Here's a hinge pin for a single finger of a prosthetic hand. Two go in each hand, which makes 40 a year.

Everything is measured along the pin from the outer face of the palm's knuckle. There is a recess 2 mm deep, 11.2 mm tall and 7.7 mm front to back, of which 3.6 mm lies behind the bore's axis, then a 7.8 mm bore. From 6.6 to 15.8 mm comes a slot, in which the finger's tongue turns: 8.4 mm wide, with an 8 mm bore. The far cheek ends at 18.8 mm, and over its last 2.2 mm the bore narrows to 6.6 mm. Behind it is a space 4.4 mm long, open from below.

A push on the fingertip presses the tongue forward on the pin with 200 N and upward with 22 N. The pin mustn't turn or work its way out, but a volunteer must be able to free it from below with a thin blade.

The finger should turn on the pin, not the pin in the palm. So the shank is 7.6 mm across, with 0.4 mm of play in the tongue and 0.2 mm in the cheeks, and a rectangular head, 2 mm thick, keys in the recess.

Carrying and latching are kept apart. A solid D-shaped core keeps about 30 mm², two thirds of the section, so 200 N in double shear makes 3.3 MPa. Bending is the larger, at an estimated 12 MPa, still to be tested. The tongue pushes on the pin from behind and, with the upward load, from 6° below level; the core reaches round to 17° below, so it takes the push. Under the core lies one prong, 1.2 mm thick and 9.8 mm long. It is slimmer than the shank, so the tongue never rubs on it.

Its square 0.5 mm barb passes the far cheek by 0.3 mm, which allows for printing error. Snapping in would strain a flat prong by about 1.5 × 1.2 × 0.5 / 9.8² = 0.9%, and this one, with its round back, by some 1.2%. The barb faces the opening below, where a blade can press it in.

It's printed solid in PLA, lying on a flat cut 0.3 mm deep. The nose clears the bed by 0.4 mm and the prong by 1 mm, so both need support. The beads run along the core and the prong bends within the layers.

CAD program (CadQuery, mm):

```python
"""Short knuckle pin. The origin is on the head's outer face, flush with the knuckle's; the shank runs along +y, +x is up in the hand and +z is forward."""

import cadquery as cq

PIVOT_PLAY, SEAT_PLAY = 0.4, 0.2  # on the diameter: where a link turns on a pin, and where the pin is keyed
SIDE_PLAY = 0.3
LEAD_IN = 0.4
THROUGH = 150
DIGIT_BORE, WRIST_BORE = 8, 10
PIN_FLAT = 0.3  # the side that lies on the printer's bed; in the hand it faces the rear, where a push on the fingertip bears
PIN_HEAD_T, PIN_HEAD_LIP = 2, 1.6
BARB_LAND = 0.9
BARB_PAST = {DIGIT_BORE: 0.3, WRIST_BORE: 0.1}  # how far a barb passes its catch with the head seated, by bore
PIN_NOSE, PIN_SPLIT_W = 2.2, 1.8
PRONGS = {DIGIT_BORE: (1.2, 9.8, 0.5), WRIST_BORE: (1.8, 12.4, 0.6)}  # thickness, length and barb, for 1.2% of strain as they snap
PRONG_GAP, CORE_SHORT, CATCH_L = 0.9, 0.2, 2.2
FINGER_PITCH = 22.4
SLOT_W = 9.2
SNAP_WALL = 3
SHORT_GRIP = ((FINGER_PITCH + SLOT_W) / 2 + SNAP_WALL, CATCH_L)


def across(y, x=0):
    """The side view's plane at y, centred on x: sketch x and z on it; it looks toward -y."""
    return cq.Workplane("XZ", origin=(x, y, 0))


def snap_pin(bore, grip, catch, side):
    """A pivot pin with a keyed head, a split end and a barbed prong on one side; grip runs from the head's outer face to the face that the barb catches."""
    r, shoulder = (bore - PIVOT_PLAY) / 2, grip + BARB_PAST[bore]
    thick, length, barb = PRONGS[bore]
    neck, root = r - barb - SEAT_PLAY / 2, shoulder - length
    core = neck - thick - PRONG_GAP

    head = across(0).rect(2 * (r + PIN_HEAD_LIP), 2 * r + SEAT_PLAY).extrude(-PIN_HEAD_T)
    shank = across(0).circle(r).extrude(catch + SIDE_PLAY - grip)
    tip = across(0).circle(neck).extrude(-shoulder)
    sections = [
        across(y, side * (wide - high) / 2).ellipse((wide + high) / 2, high).val()
        for y, wide, high in (
            (shoulder, r, neck - 0.1),
            (shoulder + BARB_LAND, r, neck - 0.1),
            (grip + PIN_NOSE, neck - 0.1, neck - 0.3),
        )
    ]
    nose = cq.Workplane(obj=cq.Solid.makeLoft(sections, True))
    pin = head.union(shank).union(tip).union(nose)

    # the split steps aside round the core
    split = (
        cq.Workplane("XY")
        .center(0, grip - CORE_SHORT + PIN_NOSE)
        .rect(PIN_SPLIT_W, 2 * PIN_NOSE)
        .extrude(bore, both=True)
    )
    step = (
        cq.Workplane("XY")
        .center(side * (core + PRONG_GAP) / 2, grip - CORE_SHORT + PRONG_GAP / 2)
        .rect(core + PRONG_GAP, PRONG_GAP)
        .extrude(bore, both=True)
    )
    slot = (
        cq.Workplane("XY")
        .center(side * (core + PRONG_GAP / 2), root + (length + LEAD_IN) / 2)
        .slot2D(length + LEAD_IN, PRONG_GAP, 90)
        .extrude(bore, both=True)
    )
    pin = pin.cut(split.union(step).union(slot))

    # a lone prong is as slim as the neck all along, so that the link's bore never reaches it
    slim = PRONG_GAP + 1 - length
    relief = (
        across(root + PRONG_GAP, side * (core + PRONG_GAP / 2 + r))
        .rect(2 * r, bore)
        .extrude(slim)
        .cut(across(root + PRONG_GAP).circle(neck).extrude(slim))
    )
    pin = pin.cut(relief)

    above_bed = cq.Workplane("XY", origin=(0, 0, PIN_FLAT - r)).box(
        THROUGH, THROUGH, THROUGH, centered=(True, True, False)
    )
    return pin.intersect(above_bed)


result = snap_pin(DIGIT_BORE, *SHORT_GRIP, -1)
```
